Eight of these frames close the clamping force of a 3.2 m folding brake; that makes 3,200 a year. Sheet must pass at least 420 mm into the frame. Datum: the clamp's nose tip at sheet level.

- Bed: its channel takes the frame's front end. It is 68 wide, 46 to 79 down, with its web 42 back. An M8 bolt comes down through its upper flange 72 back, and an M6 screw up through the lower one 54 back, both on the frame's middle.
- Rear rail: 40 square, front face 576 back, top 42 down. Its top has two M8 threads for each frame, 64 apart and 596 back.
- Clamp arms: one on each side, 40 apart, turning on a 14 sleeve 481 back and 61 up. A link from the locking bar presses them down 168 back, 313 from the sleeve.
- Locking bar: turns 100° on an 8 pin 174 back and 140.5 up, in a notch 24.6 wide at one frame and 27 at the others. Locked, its heel rests on the frame 183 back, 114 to 119 up.

Each frame carries 2.26 kN at the nose. The locking pin pushes up with 2.26 × 479 / 313 = 3.5 kN, and the sleeve down with 1.2 kN. Folding pulls the bed forward with an estimated 2.5 kN a frame. Both joints run without oil, in rain and dust.

At 3,200 a year a sand casting in A356, aged, puts metal where the bending is. The nose force has a lever of 479 mm to the throat: 2.26 × 0.479 = 1.08 kN m. So a 6 web carries ribs and flanges, and the flange grows to 14 round the throat. I estimate 81 MPa there against a yield of about 120, still to be tested. At sheet level the throat is 472 deep.

The front tip is solid and 50 wide, because the fold also pulls the bed forward. Behind it the frame narrows to 38 and fits between the arms.

The parting runs through mid-web, with 2° of draft. Seats have 2 of stock and are milled.

The lug is 24 wide, bored 10 for two PTFE-lined bushes of 8 × 10: 3,500 / (2 × 8 × 10) = 22 MPa. The pivot boss is bored 16 for bushes and leaves 0.3 to each arm. A foot 90 wide takes two M8 bolts into the rail.

The model, in CadQuery:

```python
"""C frame."""

from math import asin, cos, degrees, radians, sin, tan
import cadquery as cq

clear_m6 = 6.6
clear_m8 = 9
tap_drill = {6: 5, 8: 6.8, 10: 8.5}
tap_room = 4  # drilled under a blind thread
tip_y, tip_top, tip_bottom, tip_play = 42, -46, -79, 0.1  # a seat for each frame, milled between the bed's flanges
bed_bolt_y = 72
bed_screw_y = 54
rail_size = 40
rail_y, rail_z = 596, -62
rail_front = rail_y - rail_size / 2
rail_top = rail_z + rail_size / 2
frame_w, frame_web, frame_flange, frame_rib = 38, 6, 6, 5
throat_flange, bottom_flange, top_flange = 14, 12, 8.5  # the flanges thicken toward the throat, as the moment grows
draft, cast_stock, pocket_r, floor_r = 2, 2, 3, 2
frame_top, frame_bottom, frame_face_y = 144, tip_bottom - cast_stock, 183
throat_y, throat_z, throat_r = 458, 18, 23
throat_from, throat_to = 2, 165  # degrees from straight down, positive to the rear
ring_rib_r, ring_rib_from, ring_rib_to = 79, 51, 230
crown_y, haunch_y, haunch_z = 548, 595, 113  # the slope between top and back
chin_end_y, lower_arm_z, lower_knee_z = 250, -36, -13
tip_end_y, tip_r, tip_run_out = 84, 1, 90
tip_w, tip_flare = 50, 45  # the tip is solid and wider than the frame, to bear the fold's pull on the bed
foot_w, foot_t, foot_bolt_x, foot_seat_x = 90, 8, 32, 22
lug_w, lug_r, lug_root_r, lug_knee, lug_root_z = 24, 9, 8.5, (176, 126, 8), 114
frame_chin, frame_back = 98, 619
brow_y, relief_end_y, relief_z = 188, 202, frame_top + 0.5  # the stock behind the lug is milled off, so that the open locking bar clears it
shoulder_lean = 25  # beside the lug the face leans back above the pin, so that the locking bar can swing on into its buffers
overrun = 5  # of a milled face past the casting
bed_bolt_thread, bed_screw_thread = 20, 17
tooling_holes = [(135, -53), (215, 121), (435, -48), (375, 108), (560, 3), (535, 112)]  # they hold the casting on its fixture
pivot_y, pivot_z = 481, 61
bush_wall = 1
pivot_boss_d, pivot_bore = 28, 14
pivot_seat = pivot_bore + 2 * bush_wall
truss = [(tip_run_out, -40), (135, -78), (190, -26), (245, -76), (300, -18), (355, -74), (412, -15)]  # the ribs of the lower arm
back_ribs = [((466, -10), (470, frame_bottom)), ((476, -2), (rail_front, -74)), ((481, 10), (rail_front + 4, -33)),
             ((throat_y + throat_r, 22), (615, 22)), ((520, 66), (590, 112)), ((pivot_y, pivot_z), (500, frame_top)), ((409, 80), (400, frame_top))]
arm_gap, side_play = 40, 0.3
boss_face = arm_gap / 2 - side_play
lock_y, lock_z = 174, 140.5
lug_top, lug_under, lug_nose = lock_z + lug_r, lock_z - lug_r, lock_y - lug_r
lug_neck_angle = 90 + degrees(asin((relief_z + lug_root_r - lock_z) / (lug_r + lug_root_r)))  # where the lug's round runs into the relief
relief_y = lock_y + (lug_r + lug_root_r) * sin(radians(lug_neck_angle))
pin_d = 8
pin_seat = pin_d + 2 * bush_wall


def outline(*steps):
    """A face through corners (u, v) or (u, v, radius); a number between two is an arc, clockwise if positive."""
    corners = [step for step in steps if isinstance(step, tuple)]
    path, arc = cq.Workplane("XY").moveTo(*corners[0][:2]), None
    for step in steps[1:]:
        if not isinstance(step, tuple):
            arc = step
            continue
        path = path.radiusArc(step[:2], arc) if arc else path.lineTo(*step[:2])
        arc = None
    face = cq.Face.makeFromWires(path.close().val())
    for corner in corners:
        if len(corner) == 3:
            place = cq.Vector(*corner[:2])
            vertex = min(face.Vertices(), key=lambda v: (v.Center() - place).Length)
            face = face.fillet2D(corner[2], [vertex])
    return face


def strip(start, end, width):
    """A rib or neck of even width from one point to another."""
    start, end = cq.Vector(*start), cq.Vector(*end)
    run = end - start
    side = cq.Vector(-run.y, run.x) * (width / 2 / run.Length)
    return outline(*[p.toTuple()[:2] for p in (start - side, end - side, end + side, start + side)])


def prism(face, amount, taper=0, start=0):
    """A solid that grows toward +x from a face drawn in (y, z), and narrows by the taper."""
    if taper:
        wire = face.outerWire()
        end = wire.offset2D(-amount * tan(radians(taper)), "intersection")[0]
        solid = cq.Solid.makeLoft([wire, end.moved(cq.Location(cq.Vector(0, 0, amount)))])
    else:
        solid = cq.Solid.extrudeLinear(face, cq.Vector(0, 0, amount))
    place = cq.Location(cq.Plane.named("YZ")) * cq.Location(cq.Vector(0, 0, start))
    return cq.Workplane(obj=solid.clean().moved(place))


def pivot_cone(r, amount, taper):
    """A drafted round on the pivot's axis, from the parting toward +x."""
    end_r = r - amount * tan(radians(taper))
    return cq.Workplane(obj=cq.Solid.makeCone(r, end_r, amount, cq.Vector(0, pivot_y, pivot_z), cq.Vector(1, 0, 0)))


def tapped(d, depth):
    """A blind threaded hole, down from the origin; it ends in the drill's point."""
    drill_r, drilled = tap_drill[d] / 2, depth + tap_room
    return (
        cq.Workplane("XZ")
        .polyline([(0, 0), (d / 2, 0), (d / 2, -depth), (drill_r, -depth), (drill_r, -drilled),
                   (0, -drilled - drill_r / tan(radians(59)))])
        .close()
        .revolve(360, (0, 0, 0), (0, 1, 0))
    )


def block(low, high):
    """A milled step or pocket between two opposite corners."""
    size = [b - a for a, b in zip(low, high)]
    return cq.Workplane("XY").box(*size, centered=False).translate(low)


def polar(r, angle, centre):
    """A point about a centre, the angle counted from straight down toward the rear."""
    return centre[0] + r * sin(radians(angle)), centre[1] - r * cos(radians(angle))


def frame_pockets():
    """The hollows between a frame's flange and ribs."""
    f, throat, rim, heel = frame_flange, (throat_y, throat_z), throat_r + throat_flange, rail_top + foot_t + 5
    pockets = outline(
        (tip_run_out + f, frame_bottom + f), (throat_y, frame_bottom + bottom_flange), (rail_front - f, frame_bottom + f),
        (rail_front - f, heel, 4), (frame_back - 2 - f, heel), (haunch_y - f, haunch_z - 4, 24), (crown_y - 2, frame_top - top_flange, 34),
        (frame_face_y + 2 * f, frame_top - f), (frame_face_y + 2 * f, frame_chin + f), (chin_end_y + 1, frame_chin + f, 60),
        polar(rim, throat_to, throat), rim, polar(rim, throat_from, throat), (chin_end_y, lower_knee_z - (f + throat_flange) / 2, 60),
        (tip_run_out + f, lower_arm_z - f))
    ribs = [strip(start, end, frame_rib) for start, end in (*zip(truss, truss[1:]), *back_ribs)]
    outer, inner = ring_rib_r + frame_rib / 2, ring_rib_r - frame_rib / 2
    ribs.append(outline(polar(outer, ring_rib_from, throat), -outer, polar(outer, ring_rib_to, throat), polar(inner, ring_rib_to, throat), inner,
                        polar(inner, ring_rib_from, throat)))
    ribs.append(cq.Face.makeFromWires(
        cq.Wire.makeCircle(pivot_boss_d / 2 + 1, cq.Vector(pivot_y, pivot_z, 0), cq.Vector(0, 0, 1))))
    ribs.append(strip(throat, (pivot_y, pivot_z), frame_rib))
    for rib in ribs:
        pockets = pockets.cut(rib).clean()
    return pockets.Faces()


def blunt(face, r):
    """A pocket with all its sharp corners rounded."""
    for amount in (-r, r):
        wire = face.outerWire().offset2D(amount, "arc")[0]
        face = cq.Compound.makeCompound([cq.Face.makeFromWires(wire)]).clean().Faces()[0]
    return face


def cored(face):
    """What the sand leaves hollow over a pocket's floor: drafted, with the floor's edge rounded."""
    return prism(face, tip_w / 2, -draft, start=frame_web / 2).faces("<X").edges().fillet(floor_r)


def half_frame_casting():
    """The right half as cast, drafted from the parting in the middle of the web, with stock on its seats."""
    throat, stock = (throat_y, throat_z), cast_stock
    casting = prism(outline(
        (tip_y - stock, frame_bottom, 3), (rail_front + stock, frame_bottom, 3), (rail_front + stock, rail_top - stock, 3),
        (frame_back, rail_top - stock, 2), (haunch_y, haunch_z, 30), (crown_y, frame_top, 40), (relief_end_y, frame_top, 20),
        (brow_y, lug_top + stock, 10), (frame_face_y - stock, lug_top + stock), (frame_face_y - stock, frame_chin, 5),
        (chin_end_y, frame_chin, 54), polar(throat_r, throat_to, throat), throat_r, polar(throat_r, throat_from, throat),
        (chin_end_y, lower_knee_z, 70), (tip_end_y + 10, lower_arm_z, 5), (tip_end_y + 2, tip_top + stock, 3),
        (tip_y - stock, tip_top + stock, 3)), tip_w / 2, draft)
    # behind the tip the side falls back to the frame's width
    casting = casting.cut(
        cq.Workplane("XY")
        .polyline([(tip_w / 2, tip_run_out), (tip_w / 2, frame_back), (frame_w / 2, frame_back), (frame_w / 2, tip_run_out + tip_flare)])
        .close()
        .extrude(lug_top + overrun, both=True)
    )
    for pocket in frame_pockets():
        if pocket.Area() > 150:
            casting = casting.cut(cored(blunt(pocket, pocket_r)))
    # side flange on the rear rail
    foot_y, foot_z = rail_size / 2 - 1, rail_top + foot_t / 2
    foot_h = foot_t / 2 + 1.5 * stock
    casting = casting.union(prism(outline(
        (rail_y - foot_y, foot_z - foot_h, 3), (rail_y + foot_y, foot_z - foot_h, 3),
        (rail_y + foot_y, foot_z + foot_h, 3), (rail_y - foot_y, foot_z + foot_h, 3)), foot_w / 2, draft))
    # boss between the pivot arms
    casting = casting.union(pivot_cone(pivot_boss_d / 2, boss_face + stock, draft))
    casting = casting.cut(pivot_cone(pivot_seat / 2 - stock, boss_face + stock, -draft))
    # lug for the locking bar
    nose, root = lug_nose - stock, frame_face_y + 2
    casting = casting.union(prism(outline(
        (root, lug_top + stock), (nose, lug_top + stock, lug_r), (nose, lug_under + 1.5, 7), lug_knee, (root, lug_root_z)),
        lug_w / 2 + stock, draft))
    corner = cq.Vertex.makeVertex(lug_w / 2 + stock, frame_face_y - stock, lock_z)
    lug_edge = min(casting.edges().vals(), key=lambda e: e.distance(corner))
    return casting.newObject([lug_edge]).fillet(floor_r)


half, sole, tip_air, lug_air = tip_w / 2, tip_bottom + tip_play, tip_y - overrun, lug_nose - overrun
lug_neck, relief_end = polar(lug_r, lug_neck_angle, (lock_y, lock_z)), relief_end_y + overrun
frame = half_frame_casting()
# Milled round the tip, for the bed
frame = frame.cut(prism(outline(
    (tip_run_out, sole, lug_root_r), (tip_y, sole, tip_r), (tip_y, tip_top, tip_r), (tip_run_out, tip_top, lug_root_r),
    (tip_run_out, 0), (tip_air, 0), (tip_air, sole - 2 * lug_root_r), (tip_run_out, sole - 2 * lug_root_r)), half))
# Milled round the lug; the face is the locking bar's stop past centre
frame = frame.cut(prism(outline(
    (frame_face_y, frame_chin - overrun), (frame_face_y, lug_under, lug_root_r), (lock_y, lug_under), lug_r, (lug_nose, lock_z),
    lug_r, lug_neck, -lug_root_r, (relief_y, relief_z), (relief_end, relief_z), (relief_end, lug_top + overrun),
    (lug_air, lug_top + overrun), (lug_air, frame_chin - overrun)), half))
# milled beside the lug
frame = frame.cut(prism(outline(
    (lug_air, frame_chin), (frame_face_y, frame_chin), (frame_face_y, lock_z),
    (frame_face_y + lug_r * tan(radians(shoulder_lean)), lug_top), (lug_air, lug_top)), half, start=lug_w / 2))
# Milled faces: the boss, the seats of the rear rail and of its bolt's washer
frame = (
    frame
    .cut(block((boss_face, pivot_y - pivot_boss_d, pivot_z - pivot_boss_d), (foot_w, pivot_y + pivot_boss_d, pivot_z + pivot_boss_d)))
    .cut(block((0, rail_front, frame_bottom), (foot_w, frame_back + overrun, rail_top)))
    .cut(block((foot_seat_x, rail_front, rail_top + foot_t), (foot_w, frame_back, rail_top + foot_t + overrun)))
    .mirror("YZ", union=True)
)
frame = (
    frame
    .cut(cq.Workplane("YZ", origin=(-frame_web / 2, 0, 0)).pushPoints(tooling_holes).circle(clear_m6 / 2).extrude(frame_web))
    .cut(cq.Workplane("YZ", origin=(-arm_gap / 2, pivot_y, pivot_z)).circle(pivot_seat / 2).extrude(arm_gap))
    .cut(cq.Workplane("YZ", origin=(-lug_w / 2, lock_y, lock_z)).circle(pin_seat / 2).extrude(lug_w))
    .cut(cq.Workplane("XY", origin=(0, rail_y, rail_top)).pushPoints([(-foot_bolt_x, 0), (foot_bolt_x, 0)])
         .circle(clear_m8 / 2).extrude(foot_t))
    .cut(tapped(8, bed_bolt_thread).translate((0, bed_bolt_y, tip_top)))  # M8
    .cut(tapped(6, bed_screw_thread).rotate((0, 0, 0), (1, 0, 0), 180).translate((0, bed_screw_y, tip_bottom)))  # M6
)

result = frame
```
